This is the fixed, ported half of an eight-way selector valve for DMF, piperidine and other solvents at up to 7 bar. We need 300 a year.

z = 0 is the sealing plane and the front is negative. A PTFE rotor with a 30.5 mm face presses on it with 745 N. The rotor's groove joins the centre to a 13 mm radius and stops at eight places, 45° apart, the first 22.5° above the horizontal. The housing's end face lies in the same plane. Two 2.5 mm pins stand 3.5 mm out of it at radius 18.9, at 15° and 165°. An M44 × 1 collar pulls the stator back; its seat is at z -5 and its opening is 40.1 mm.

Each way, and the centre, takes a 1/4-28 flat-bottom fitting, 8 mm deep, with a 6.35 mm hexagon that a slotted socket must reach. Seepage gathers round the rotor at radius 15.5 to 17.3 and must drain forwards at the bottom.

The stator must resist the solvents, hold threads and stay flat. It is turned from PPS-GF40 rod, drilled and tapped, and its face is lapped last, which also takes off the burrs.

The ports sit straight over the rotor's 13 mm radius, so every passage is a plain 1.5 mm hole. Neighbouring ports are then 9.95 mm apart, with 3.6 mm of wall between threads and room for the socket. Eight millimetres of port and 5 mm of passage make the piece 13 mm thick. The 1.5 mm passage also leaves a 1/8 inch tube a floor to bottom on.

The 40 mm head passes the collar. A 42.4 mm flange, 5 mm thick, gives the collar its shoulder. Two blind holes, 2.55 mm wide and 3.7 deep, take the pins, which fit one way up only. A 2 mm hole at radius 17, straight down from the centre, drains the seepage.

The part in CadQuery (millimetres):

```python
"""Large stator."""

import math
import cadquery as cq

THREAD = 44  # of nose and collar, pitch 1
HEAD = 40
HEAD_HIGH = 13
PORT_CIRCLE = 13
FACE_CIRCLE = 13  # where the passages meet the rotor
PORTS = 8
FIRST_PORT = 22.5  # degrees from the housing's x
PIN_CIRCLE = 18.9
WEEP = (17, 270)  # radius and angle of the drain
STATOR_FLANGE = 5
STATOR_PIN, STATOR_PIN_OUT, STATOR_PIN_ANGLES = 2.5, 3.5, (15, 165)  # the pins enter before the springs bear, and one way only
PORT_D, PORT_PITCH, PORT_DEPTH, PASSAGE = 6.35, 0.907, 8, 1.5  # 1/4-28 UNF flat-bottom ports


def polar(r, degrees):
    return (r * math.cos(math.radians(degrees)), r * math.sin(math.radians(degrees)))


flange, r = THREAD / 2 - 0.8, HEAD / 2
core = round((PORT_D - PORT_PITCH) * 20 + 0.01) / 20
thread_depth = PORT_DEPTH - 2
core_depth = thread_depth + 2 * PORT_PITCH + 0.2

port_angles = [FIRST_PORT + 360 / PORTS * k for k in range(PORTS)]
ring, mouths = ([polar(c, a) for a in port_angles] for c in (PORT_CIRCLE, FACE_CIRCLE))
centre = [(0, 0)]

stator = (
    cq.Workplane("XZ")
    .polyline(
        [
            (0, -HEAD_HIGH),
            (r - 1, -HEAD_HIGH),
            (r, 1 - HEAD_HIGH),
            (r, -STATOR_FLANGE),
            (flange, -STATOR_FLANGE),
            (flange, -0.3),
            (flange - 0.3, 0),
            (0, 0),
        ]
    )
    .close()
    .revolve(360, (0, 0, 0), (0, 1, 0))
)

sealing_face = cq.Workplane("XY")
front = cq.Workplane("back", origin=(0, 0, -HEAD_HIGH))

stator = (
    stator.copyWorkplane(sealing_face)
    .pushPoints([polar(PIN_CIRCLE, a) for a in STATOR_PIN_ANGLES])
    .hole(STATOR_PIN + 0.05, STATOR_PIN_OUT + 0.2)
)

# seepage drains to the front
for side in (sealing_face, front):
    stator = stator.copyWorkplane(side).pushPoints([polar(*WEEP)]).hole(2, HEAD_HIGH / 2)

stator = (
    stator.copyWorkplane(front)
    .pushPoints(ring + centre)
    .hole(PORT_D, thread_depth)
    .pushPoints(ring + centre)
    .hole(core, core_depth)
    .copyWorkplane(sealing_face)
    .pushPoints(mouths + centre)
    .hole(PASSAGE, HEAD_HIGH - PORT_DEPTH)
)

result = stator
```
